Two beams cross the frame of a seafloor rover and carry its heaviest loads; design one beam. From its middle, the end blocks that hold it have flat backs at ±708 mm, and the frame supports them at ±750 mm. Floats and housings rest on its top, 25.4 mm above its axis. Upright bolts pass through it: M10 for the floats at ±250 mm, M8 for zinc anodes at ±380 mm, and M8 for housing seats at ±439 and ±681 mm. A level 12 mm pin that secures a drop weight on deck passes through at +410 mm in one beam and at -410 mm in the other; both beams are to be alike.

With the crane's snatch included, it carries 1,700 N at each float bolt and up to 790 N at each of ±560 mm. It is used in seawater to 6,000 m. The yearly need is four.

The loads bend the middle of the beam with 2,490 N x 0.5 m - 790 N x 0.31 m = 1,000 N m, and that moment is just as high at the float bolts. Their 11 mm holes cut the top and bottom of the tube, where it works hardest, so that section decides the wall. In 50.8 mm tube a 3.175 mm wall would bear about 265 MPa there, next to 6061's yield of 275. With 6.35 mm it is 164 MPa.

The piece is a length of 6061 tube, sawn to 1,416 mm to meet the end blocks, then drilled. The welds to the blocks sit at the ends, where there is almost no bending and softened metal does no harm. The M8 bolts get 9 mm holes. The deck pins get level holes of 12.5 mm, so they pull out by hand. Two more upright holes, 8.2 mm at ±560 mm, flood the tube.

CAD program (FreeCAD, mm):

```python
"""Cross tube."""

import FreeCAD as App
import Part
from FreeCAD import Vector

FRAME_HALF = 750  # middle of the frame to the chords' axes
CHORD_D = 50.8  # takes stage couplers for 48 to 51 mm tube
CHORD_R = CHORD_D / 2
FLOOD_D = 8.2
CROSS_WALL = 6.35
CROSS_CLAMP_BACK = 42  # from the chord's axis
CROSS_BOLT_Y = 250
DECK_PIN_HOLE = 12.5
DECK_PIN_Y = 410
ANODE_Y = 380
HOUSING_Y = 560
SADDLE_BOLT = 121
CLEARANCE = {3: 3.2, 4: 4.5, 5: 5.5, 6: 6.6, 8: 9, 10: 11, 12: 13}


def drilled(d, x, direction):
    return Part.makeCylinder(d / 2, 2 * CHORD_D, Vector(x, 0, 0) - direction * CHORD_D, direction)


CROSS_LONG = 2 * (FRAME_HALF - CROSS_CLAMP_BACK)
CROSS_HOLES = [(s * x, d) for s in (-1, 1) for x, d in ((CROSS_BOLT_Y, CLEARANCE[10]), (ANODE_Y, CLEARANCE[8]), (HOUSING_Y, FLOOD_D),
                                                        (HOUSING_Y - SADDLE_BOLT, CLEARANCE[8]), (HOUSING_Y + SADDLE_BOLT, CLEARANCE[8]))]


def chord_tube(start, end, holes, wall):
    """Chord tube along x, with upright holes through both walls."""
    base, along = Vector(start, 0, 0), Vector(1, 0, 0)
    outside = Part.makeCylinder(CHORD_R, end - start, base, along)
    bore = Part.makeCylinder(CHORD_R - wall, end - start, base, along)
    return outside.cut(bore).cut([drilled(d, x, Vector(0, 0, 1)) for x, d in holes])


DECK_PIN_HOLES = [drilled(DECK_PIN_HOLE, s * DECK_PIN_Y, Vector(0, 1, 0)) for s in (-1, 1)]

tube = chord_tube(-CROSS_LONG / 2, CROSS_LONG / 2, CROSS_HOLES, CROSS_WALL)
tube = tube.cut(DECK_PIN_HOLES)

result = tube
Part.show(result)
```
